Beside the moving slide of a lift, an upright channel leads an 18 mm hose bundle down to the tool and holds up the bundle's hanging loop. It stands on a bracket and carries a cap plate 765 mm higher; bracket and cap each fasten with four M6 screws on a 46 x 31 mm rectangle around the bundle. A gland in the bracket closes the lower end, so condensate could collect there. An operator may push the top sideways with 50 N, and the whole channel rides up and down with the load. The air is at times damp. 60 a year.

A straight closed channel with screws at both ends is a natural extruded profile: the section brings its own screw ports, and I only saw and tap. In 6063-T6 it is 60 x 45 mm with 3 mm walls. Four ports in the corners take M6 threads, 18 mm deep. A groove runs down the middle of each face; between the ribs behind them, 44 x 29 mm stays free for the 18 mm bundle.

A 50 N push at 765 mm gives 38 N m at the foot, about 5 MPa in a plain tube of this size and still under 10 MPa at the drain holes.

Those two 10 mm holes are centred 4 mm above the bottom, either side of the front groove, where they miss both its rib and the screw ports. Each opens the bottom edge over a width of 6 mm, so the channel itself runs dry; centred 10 mm up, they would hold back 5 mm of water. But under the channel the bracket's bore goes 25 mm further down to the gland, and water stands that deep in it, which no hole in the channel can empty. So I ask the bracket's designer, before that piece is made, for a 5 mm drain hole from its front into the bore, centred 12.5 mm above its underside, right over the gland's 10 mm thread: the bore then runs dry too, and should that hole clog, the water rises no further than the channel's bottom edge. Anodising keeps damp off the metal.

The part in build123d (millimetres):

```python
"""Hose carrier."""

from build123d import *

CARRIER_W = 60
CARRIER_D = 45
CARRIER_L = 765
CARRIER_WALL, CARRIER_PORTS, CARRIER_GROOVE = 3, (46, 31), (6, 5)
CARRIER_DRAIN_U = 11.5
CARRIER_DRAIN_V = 4  # the holes cut through the bottom edge, so that no water stands behind it
CARRIER_DRAIN_D = 10
UP = (0, 0, 1)
DOWN = (0, 0, -1)
SOUTH = (0, -1, 0)
HANGING = (Align.CENTER, Align.CENTER, Align.MAX)
QUARTERS = (0, 90, 180, 270)


def on(x, y, z, out=UP, along=None):
    """A place on a face, its z axis pointing out of the metal."""
    return Plane((x, y, z), x_dir=along, z_dir=out).location


def pair(half):
    return (-half, half)


def drill(places, d, depth):
    with Locations(*places):
        Cylinder(d / 2, depth, align=HANGING, mode=Mode.SUBTRACT)


CARRIER_SPOTS = [(x, y) for x in pair(CARRIER_PORTS[0] / 2) for y in pair(CARRIER_PORTS[1] / 2)]


def carrier_section():
    w, d, wall = CARRIER_W, CARRIER_D, CARRIER_WALL
    gw, gd = CARRIER_GROOVE
    with BuildSketch() as s:
        RectangleRounded(w, d, 3)
        RectangleRounded(w - 2 * wall, d - 2 * wall, 6, mode=Mode.SUBTRACT)
        with Locations(*[Rot(0, 0, a) * Pos(0, (w if a % 180 else d) / 2) for a in QUARTERS]):
            RectangleRounded(gw + 2 * wall, gd + wall, 2, align=(Align.CENTER, Align.MAX))
            RectangleRounded(gw, 2 * gd, 1, mode=Mode.SUBTRACT)
        with Locations(*CARRIER_SPOTS):
            Circle(6)
            Circle(2.5, mode=Mode.SUBTRACT)
    return s.sketch


with BuildPart() as p:
    extrude(carrier_section(), CARRIER_L)
    drill([on(x, y, z, out) for x, y in CARRIER_SPOTS for z, out in ((0, DOWN), (CARRIER_L, UP))], 6, 18)
    drill([on(u, -CARRIER_D / 2, CARRIER_DRAIN_V, SOUTH) for u in pair(CARRIER_DRAIN_U)], CARRIER_DRAIN_D, CARRIER_WALL)

result = p.part
```
